The jaw shuts the throat of a remotely released cargo hook; one per aircraft, 200 a year. Origin is its pivot, a 10 mm pin across a slot 10.6 mm wide; x runs toward the throat, y up.

The throat spans x = 9 to 26, with its roof at y = 15. A sling ring of 12 mm round bar must sit in it, with 18 mm of height. The load pulls down at x = 17, with up to 3.0 kN, and must open the jaw by itself once it is freed. What holds it shut is a sear: a steel face at x = 14.05 that starts at y = 43 and faces the pivot's side. The sear lifts to let go, and must click back when someone pushes the jaw shut. A fixed 5 mm pin at (34, 0.4) should end the jaw's travel both ways; let it open by about 60 degrees. Expect wear, rain and grit.

The load wants to turn the jaw with 3.0 kN x 17 mm = 51 N m. A tall tail keeps the force on the sear low: meeting it 44.5 mm above the pivot, it presses with 1.15 kN.

I mill the jaw from 42CrMo4, 10 mm thick, which leaves 0.6 mm of play in the slot. The pivot hole is 10.1 mm. Across it the jaw is 18.5 mm wide, and bending reaches about 105 MPa, far below this steel's yield. The steel is bought quenched and tempered, because the tail's top slides off the sear under load at each release; its wear is to be tested.

The tail ends at y = 46, so the sear overlaps it by 3 mm. The seat lies at y = -3, which gives the ring its 18 mm, and the arm under it is 12 mm deep at the load. It runs on to x = 40, past the stop pin. Shut, the seat meets that pin after 1.5 degrees of overtravel, which lets the sear drop in; open, the tail's side meets it at 60 degrees.

CAD program (OpenSCAD, mm):

```openscad
// Hook jaw. Drawn flat: x is the aircraft's y, the origin its pivot.

$fn = 96;

THROAT_Y = [-8, 9];
JAW_AT = [-17, 345];
JAW_T = 10;
JAW_PIN_D = 10;
SEAT_Z = 342;
TAIL_Y = 14;
TAIL_Z = 46;
SEAT_DROP = SEAT_Z - JAW_AT[1];
STOP_PIN_R = 34;

eps = 0.01;

function unit(v) = v / norm(v);

// Points of the arc that rounds the corner at here, between its neighbours.
function corner_arc(before, here, after, r) =
    let (
        back = unit(before - here),
        on = unit(after - here),
        half = acos(back * on) / 2,
        centre = here + unit(back + on) * r / sin(half),
        from = here + back * r / tan(half) - centre,
        start = atan2(from[1], from[0]),
        sweep = sign(cross(on, back)) * (180 - 2 * half),
        steps = ceil($fn * abs(sweep) / 360)
    )
    [for (i = [0:steps]) centre + r * [cos(start + sweep * i / steps), sin(start + sweep * i / steps)]];

// A polygon from corners [x, y, radius].
module outline(points) {
    n = len(points);
    xy = [for (p = points) [p[0], p[1]]];
    polygon([
        for (k = [0:n - 1])
            each corner_arc(xy[(k + n - 1) % n], xy[k], xy[(k + 1) % n], points[k][2])
    ]);
}

throat = THROAT_Y[0] - JAW_AT[0];
nose = STOP_PIN_R + 6;

module jaw() {
    difference() {
        linear_extrude(JAW_T)
            outline([
                [TAIL_Y, TAIL_Z, 0.3], [TAIL_Y - 6, TAIL_Z, 1.5], [-9.5, 4, 12],
                [-9.5, SEAT_DROP - 12, 11], [24, SEAT_DROP - 12, 20], [nose, SEAT_DROP - 6, 2],
                [nose, SEAT_DROP, 1], [throat, SEAT_DROP, 5], [throat, 12, 12], [TAIL_Y, 22, 12],
            ]);
        translate([0, 0, -eps])
            cylinder(d = JAW_PIN_D + 0.1, h = JAW_T + 2 * eps);
    }
}

jaw();
```
